A glue barrel stands upright on a robot's head in a cup, and this part holds the cup. Positions are from the barrel's axis; heights are from the underside of the cup's collar.

- Cup: 56 mm across below the collar, 59 mm at the collar, which should carry the weight, about 10 N.
- To change a cartridge, the user unscrews the barrel from the cup by hand. The cup must not turn with it, yet must come out without tools.
- Mounting plate: flat, 38 mm behind the axis, with holes for M5 screws from behind, 24 mm either side and 7 mm down.
- To the left, a socket box begins 35 mm from the axis. A valve's coil lies 15 mm down.
- The operator can reach the right side freely.
- 400 robots a year, one in each.

The cup needs a grip that opens by hand, so I make a split ring. It is milled from 6061 flat bar, 14 mm thick, which just clears the coil below.

The bore is 56.15 mm, give or take 0.05 mm, and the ring 66 mm outside. That leaves a 4.9 mm wall, thin enough to close under a hand-turned screw. A 56 mm bore would give the cup no play, and it might jam when it should lift out by hand. I ask the cup's designer to keep the cup between 55.9 and 56.0 mm. The play is then 0.1 to 0.3 mm, and closing all of it narrows the slit by only about 0.9 mm. The collar rests on the top face, so the barrel can't slip down even with the screw loose.

The 3.4 mm slit is on the free right side, between two lugs joined by an M5 thumb screw 39.5 mm from the axis. Finger torque of 0.3 N m gives about 300 N there. Bending the ring shut over the widest play takes about 60 N of it, and by leverage the other 240 N give 550 N at the cup. That resists up to 2 x 0.15 x 550 x 0.028 = 4.6 N m; whether a hard twist on the barrel beats it is to be tested.

Behind, the ring runs into a solid block 66 mm wide with two M5 threads, 2 mm clear of the socket box. A plain ear, 18 mm wide, stands at the front.

The part in CadQuery (millimetres):

```python
"""Barrel clamp. Z = 0 is its underside, 14 mm below the cup's collar; X runs back to the mounting plate, Y to the left."""

import math
import cadquery as cq

PITCH = {3: 0.5, 4: 0.7, 5: 0.8, 6: 1, 8: 1.25}
CORE = {3: 2.5, 4: 3.3, 5: 4.2, 6: 5, 8: 6.8}
CLEAR = {3: 3.4, 4: 4.5, 5: 5.5, 6: 6.6}
LEAD_IN = 0.5
LEG_TOP = 61
BEAM_X = 398
Z_X = BEAM_X - LEG_TOP
Z_LEG_TOP = 57
PLATE_T = 8
SLIDE_X = Z_X - Z_LEG_TOP - PLATE_T
HEAD_X = SLIDE_X - PLATE_T
BARREL_X = 226
CUP_D = 56
CUP_PLAY = 0.15  # the bore is 56.1 to 56.2 mm, so that the cup lifts out by hand
CLAMP_H = 14
CLAMP_D = 66
CLAMP_EAR = 52
CLAMP_EAR_W = 18
CLAMP_FEET = (-24, 24)
CLAMP_LUG = 45
CLAMP_LUG_W = 23
CLAMP_BOLT = 39.5
CLAMP_SLIT = 3.4


def corners(body, points):
    """Upright edges of the body that stand on the points."""
    return body.edges("|Z").filter(
        lambda e: any(math.dist((e.Center().x, e.Center().y), p) < 0.01 for p in points)
    )


def on_ring(width):
    return -math.sqrt(CLAMP_D ** 2 - width ** 2) / 2


def clamp_body():
    r = CLAMP_D / 2
    ear = cq.Workplane("XY").box(CLAMP_EAR, CLAMP_EAR_W, CLAMP_H, centered=(False, True, False))
    lug = cq.Workplane("XY").box(CLAMP_LUG_W, CLAMP_LUG, CLAMP_H, centered=(True, False, False))
    body = (
        cq.Workplane("XY")
        .moveTo(0, -r)
        .lineTo(back, -r)
        .lineTo(back, r)
        .lineTo(0, r)
        .threePointArc((-r, 0), (0, -r))
        .close()
        .extrude(CLAMP_H)
        .union(ear.translate((-CLAMP_EAR, 0, 0)))
        .union(lug.translate((0, -CLAMP_LUG, 0)))
    )
    ear_x = on_ring(CLAMP_EAR_W)
    body = corners(body, [(ear_x, -CLAMP_EAR_W / 2), (ear_x, CLAMP_EAR_W / 2)]).fillet(5.5)
    return corners(body, [(-CLAMP_LUG_W / 2, on_ring(CLAMP_LUG_W)), (CLAMP_LUG_W / 2, -r)]).fillet(3.5)


back = HEAD_X - BARREL_X
bore = CUP_D + CUP_PLAY
bolt = [(-CLAMP_BOLT, CLAMP_H / 2)]
feet = [(y, CLAMP_H / 2) for y in CLAMP_FEET]
slit = (
    cq.Workplane("XY")
    .box(CLAMP_SLIT, CLAMP_LUG, CLAMP_H, centered=(True, False, False))
    .translate((0, -CLAMP_LUG, 0))
)

result = (
    clamp_body()
    .copyWorkplane(cq.Workplane("XY", origin=(0, 0, CLAMP_H)))
    .pushPoints([(0, 0)])
    .cskHole(bore, bore + 2 * LEAD_IN, 90)
    .cut(slit)
    .copyWorkplane(cq.Workplane("YZ"))
    .pushPoints(bolt)
    .hole(CLEAR[5], CLAMP_LUG_W / 2)
    .copyWorkplane(cq.Workplane("YZ", origin=(CLAMP_LUG_W / 2, 0, 0)))
    .pushPoints(bolt)
    .hole(5, CLAMP_LUG_W / 2)
    .copyWorkplane(cq.Workplane("YZ", origin=(back, 0, 0)))
    .pushPoints(feet)
    .hole(5, 10)
    .pushPoints(feet)
    .hole(CORE[5], 10 + 2 * PITCH[5])
)
```
